Two side plates of a swinging arm carry a robot's squeegee. y runs rearward from the swing axis, z up from the floor. Each plate's inner face is 28 mm off the centreline.

- It stands on a 4 mm plate, top at z 186, y −22 to 30.
- Two 6 mm cross plates, undersides z 200 and 250, reach y 48 and have 20 mm tabs at y 30.
- Lift links turn on 10 mm pins at (115, 130) and (115, 190); an actuator on an 8 mm pin at (127, 260).
- The actuator's 4 mm lead crosses at (84, 238).
- At 30 degrees of swing the outer face meets a 20 mm stop pin, 150 mm along the plate, which ends at z 276. Force 740 N.
- Clear the deck (z 296), a fixed rib 50 mm ahead of the axis, and moving plates behind y 220.
- Clear the links' two 16 mm ties too. They cross the plate's plane 28 mm behind each link pin, and swing with the links from 8 degrees above level to 18 below.
- It hangs a 5 kg squeegee, in the wet.
- 600 a year.

Everything here lies in one plane, so the cheek is a laser-cut plate of 6 mm S235, welded and powder coated. The pin holes are 10.2 and 8.2 mm, which leaves the pins about 0.2 mm of play. Powder lies 0.06 to 0.1 mm thick on each face and would take 0.12 to 0.2 mm of that, so the pin holes are plugged for coating and greased at assembly.

The stop decides the thickness, since it pushes the plate in its weak direction. From the cross plates' end at y 48 to the stop is 102 mm, so 740 N makes 75 N·m. The plate is about 113 mm high there, 678 mm³, which gives 110 MPa.

The top edge is at z 289: 7 mm under the deck, and 13 mm up the side of the stop pin. The plate ends at y 164, just past the stop. Beside the link pins its rear edge stays at y 131, which clears the links' ties by 2.6 mm at their closest. Its front corner sweeps a 44 mm radius, inside the rib's 50. Two slots take the cross plates' tabs, and a 44 mm hole passes the lead with its plug.

The model, in CadQuery:

```python
"""Yoke cheek, drawn flat: X is the brief's y, Y is its z, and Z runs through the thickness."""

import cadquery as cq

DECK_T = 4
CHEEK_T = 6
RIB_Y = -50
TAB, TAB_PLAY = 20, 0.2  # the welded plates are located by tabs in slots
LINK_Z = (130, 190)
RAM_Y = 12
RAM_Z = 260
PIN_HOLES = (10.2, 8.2)
SQUEEGEE_LIFT_Y = 115
YOKE_Z = (176, 280)
WEB_Z = (200, 250)
SWING_STOP_REACH = 150
YOKE_TOP = 289
WEB_TAB = 30
SPRING_HOOKS = [(x, y, YOKE_Z[0] + 8) for x, y in ((18, -62), (142, RIB_Y - DECK_T / 2))]  # ends of a spring; only the first one's height is used here, the middle of the 4 mm plate under the cheek


def outline(corners, thickness):
    """A flat plate through corners (u, v, radius)."""
    part = cq.Workplane("XY").polyline([(u, v) for u, v, r in corners]).close().extrude(thickness)
    for u, v, r in corners:
        part = part.edges(cq.selectors.NearestToPointSelector((u, v, thickness / 2))).fillet(r)
    return part


def make_yoke_cheek():
    y, end, low = SQUEEGEE_LIFT_Y, SWING_STOP_REACH + 14, SPRING_HOOKS[0][2] + DECK_T / 2
    corners = [
        (-28, low, 8),
        (40, low, 20),
        (y - 14, 112, 15),
        (y + 16, 112, 15),
        (y + 16, 215, 25),
        (end, 268, 10),
        (end, YOKE_TOP, 6),
        (40, YOKE_TOP, 20),
        (-28, 268, 8),
    ]
    holes = (
        cq.Workplane("XY")
        .pushPoints([(y, z) for z in LINK_Z])
        .circle(PIN_HOLES[0] / 2)
        .extrude(CHEEK_T)
        .pushPoints([(y + RAM_Y, RAM_Z)])
        .circle(PIN_HOLES[1] / 2)
        .extrude(CHEEK_T)
        .pushPoints([(84, 238)])
        .circle(44 / 2)
        .extrude(CHEEK_T)
    )
    # Slots for the tabs of the webs
    slots = (
        cq.Workplane("XY")
        .pushPoints([(WEB_TAB, z + CHEEK_T / 2) for z in WEB_Z])
        .rect(TAB + TAB_PLAY, CHEEK_T + TAB_PLAY)
        .extrude(CHEEK_T)
    )
    return outline(corners, CHEEK_T).cut(holes).cut(slots)


result = make_yoke_cheek()
```
